The magnet of a vibrating feeder has a laminated core without holes. This part gives the core something to be screwed by, inside an iron drive body that is later filled with resin.

Datum: the magnet's axis.

- **Core:** the back of its yoke, 42 mm along x (the stack) and 72 mm along y.
- **Body:** a recess of 60.4 × 52.4 mm (x by y), 2.5 mm deep, with corners of 10.2 mm radius.
- **Screws:** two M5 from behind, at y = ±18 mm, reaching 5.9 mm past the recess's floor. They must not touch the core.
- **Lead:** arrives from behind at y = -2 mm. Its three wires, 2.8 mm each, turn toward +x behind the yoke.
- **Earth:** one wire ends in an M3 ring terminal, fitted from the pole side.
- **Load:** 195 N peak, 50 times a second, pulling the core away from the body.
- **Quantity:** 60 a year.

Thin laminations can't hold a thread, so the plate holds it for them. It is S235, which welds readily to the core, laser-cut to 60 × 52 mm and tapped in a jig.

- **Thickness, 6.35 mm:** the M5 screws engage over 5.9 mm and stop about 0.5 mm short of the yoke. Each takes 195 / 2 = 98 N.
- **Long edges:** at 52 mm they lie 10 mm inside the yoke's 72 mm at each side. That leaves a corner for a weld that crosses every lamination.
- **Overhang:** along the stack the plate stands out 9 mm each side. The M3 earth thread sits there, 3.5 mm beyond the laminations, where a screw can be driven from the front.
- **Slot:** 10 mm wide, from just past the middle to one edge. The three wires side by side need 8.6 mm, and without the slot they would be trapped behind the yoke.

Corners of 10 mm radius suit the milled recess. The plate is blackened after welding.

The model, in CadQuery:

```python
"""Core plate. It takes the core's screws; its long edges are welded across all laminations of the yoke."""

import cadquery as cq

FLAT = 6.35
CORE_V = 92
CORE_EARTH_AT = (24.5, 20)
CORE_PLATE, CORE_SCREW_V, LEAD_SLOT = (60, 52, 10), 18, 10
GLAND_V = 90
CORE_SCREWS = [(0, side * CORE_SCREW_V) for side in (-1, 1)]

length, width, corner = CORE_PLATE

result = (
    cq.Workplane("XY")
    .box(length, width, FLAT, centered=(True, True, False))
    .edges("|Z")
    .fillet(corner)
    .faces(">Z")
    .workplane(origin=(0, 0, 0))
    .pushPoints([(length / 2, GLAND_V - CORE_V)])  # the lead's cores pass behind the yoke
    .slot2D(length + LEAD_SLOT, LEAD_SLOT)
    .cutThruAll()
    .pushPoints(CORE_SCREWS)
    .hole(5)  # M5
    .pushPoints([CORE_EARTH_AT])
    .hole(3)  # M3
)
```
